- Grips two solid wires, 1.6 or 2.0 mm, in a push-in terminal; either may be fitted alone.
- Datum: x = 0 midway between the wires, y = 0 mid-terminal, z = 0 chamber floor.
- Brass faces at y = ±7.65. Wires enter toward +z from z = 6, at x = ±2.35, and lie on the +y face. Their copper reaches at least z = 14.
- Each wire goes in by hand, then must hold a 30 N pull.
- To release, a bar rises 5.2 mm. Its ridge, at y = 3.1 to 3.6, starts at z = 7.2 and must free a 2.0 mm wire. The spring returns the bar.
- A rib 1.2 wide stands at x = 0 from y = -7.15 to 1.3, up to z = 13.
- Room: x = -4.7 to 4.0, z = 0 to 16.
- Five per product, 1,000,000 a year.

A wire should bend the spring easily on its way in and jam it on the way out. That calls for slanted tongues in hard stainless 301 strip, here 0.5 mm thick and 8 mm wide.

A leg lies on the -y brass face. At the bottom the strip turns back through 145°, crosses the terminal and bends 40° the other way, so that its edge meets the wire at about 55°. A pull then digs it in. The free shape reaches about 0.3 mm into the opposite face, for preload. The grip is estimated at 13 N a wire.

A 1.4 mm slit makes two tongues, 3.3 mm wide, so wires of different size are held separately. It clears the rib and ends at z = 11. Above that the leg is whole, and the rib keeps it against the brass.

Both bends have a 2 mm inner radius, four thicknesses. Strain at full release is estimated at 0.63 to 0.72 %, close to the limit. Release and the 30 N pull need testing.

CAD program (OpenSCAD, mm):

```openscad
// Lock spring. Its leg bears on one flange; each tongue presses a wire on the other with 13 N, at 55 degrees, and so locks under a pull.

$fn = 96;

CORNER_R = 0.3; // of small stampings
BRASS_T = 0.8;
TERMINAL_W = 16.9;
TERMINAL_H = 15.9;
// lock spring
LOCK_T = 0.5;
LOCK_R = 2;
LOCK_W = 8;
LOCK_SLIT = 1.4;
SLIT_END = 11;
LOCK_BENDS = [[145, 5.5], [-40, 7]]; // each with the flat after it; the tongues are drawn 0.3 into the flange
GRIP_Y = TERMINAL_W / 2 - BRASS_T;
eps = 0.01;

function ahead(a) = [cos(a), sin(a)];
function left(a) = [-sin(a), cos(a)];

// Points along the middle of the sheet, each with its heading, for the bends from number i on.
function bent(p, a, bends, t, r, i = 0) =
    i == len(bends) ? [] :
    let (
        angle = bends[i][0],
        flat = bends[i][1],
        radius = sign(angle) * (r + t / 2),
        centre = p + left(a) * radius,
        steps = ceil(abs(angle) * $fn / 360),
        end = a + angle,
        q = centre - left(end) * radius + ahead(end) * flat
    )
    concat(
        [for (k = [1:steps]) let (b = a + angle * k / steps) [centre - left(b) * radius, b]],
        [[q, end]],
        bent(q, end, bends, t, r, i + 1)
    );

// The middle of bent sheet: a flat, then (angle to the left, flat) for each bend.
function strip(start, heading, first, bends, t, r) =
    let (p = start + ahead(heading) * first)
    concat([[start, heading], [p, heading]], bent(p, heading, bends, t, r));

function side(middle, offset) = [for (m = middle) m[0] + left(m[1]) * offset];

module section(middle, t) {
    out = side(middle, t / 2);
    back = side(middle, -t / 2);
    polygon(concat(out, [for (i = [len(back) - 1:-1:0]) back[i]]));
}

// What rounding takes off a corner at the origin, with the sheet towards -x and -y.
module corner() {
    translate([-CORNER_R, -CORNER_R])
        difference() {
            square(CORNER_R + eps);
            circle(CORNER_R);
        }
}

// Cuts through the sheet at an end of the strip, with y pointing out of that end.
module at_end(p, a) {
    translate([0, p[0], p[1]])
        rotate([a, 0, 0])
            linear_extrude(LOCK_T + 2 * eps, center = true)
                children();
}

module slit() {
    rotate([90, 0, 0])
        linear_extrude(2 * TERMINAL_W, center = true)
            difference() {
                translate([-LOCK_SLIT / 2, -eps])
                    square([LOCK_SLIT, SLIT_END + eps]);
                for (i = [0, 1])
                    mirror([i, 0])
                        translate([LOCK_SLIT / 2, SLIT_END])
                            corner();
            }
}

middle = strip(
    [LOCK_T / 2 - GRIP_Y, TERMINAL_H], -90, TERMINAL_H - LOCK_R - LOCK_T, LOCK_BENDS, LOCK_T, LOCK_R
);
top = middle[0];
tip = middle[len(middle) - 1];

difference() {
    rotate([90, 0, 90])
        linear_extrude(LOCK_W, center = true)
            section(middle, LOCK_T);

    slit();

    for (i = [0, 1])
        mirror([i, 0, 0]) {
            at_end(top[0], top[1] + 180)
                translate([LOCK_W / 2, 0])
                    corner();
            at_end(tip[0], tip[1]) {
                translate([LOCK_W / 2, 0])
                    corner();
                translate([LOCK_SLIT / 2, 0])
                    mirror([1, 0])
                        corner();
            }
        }
}
```
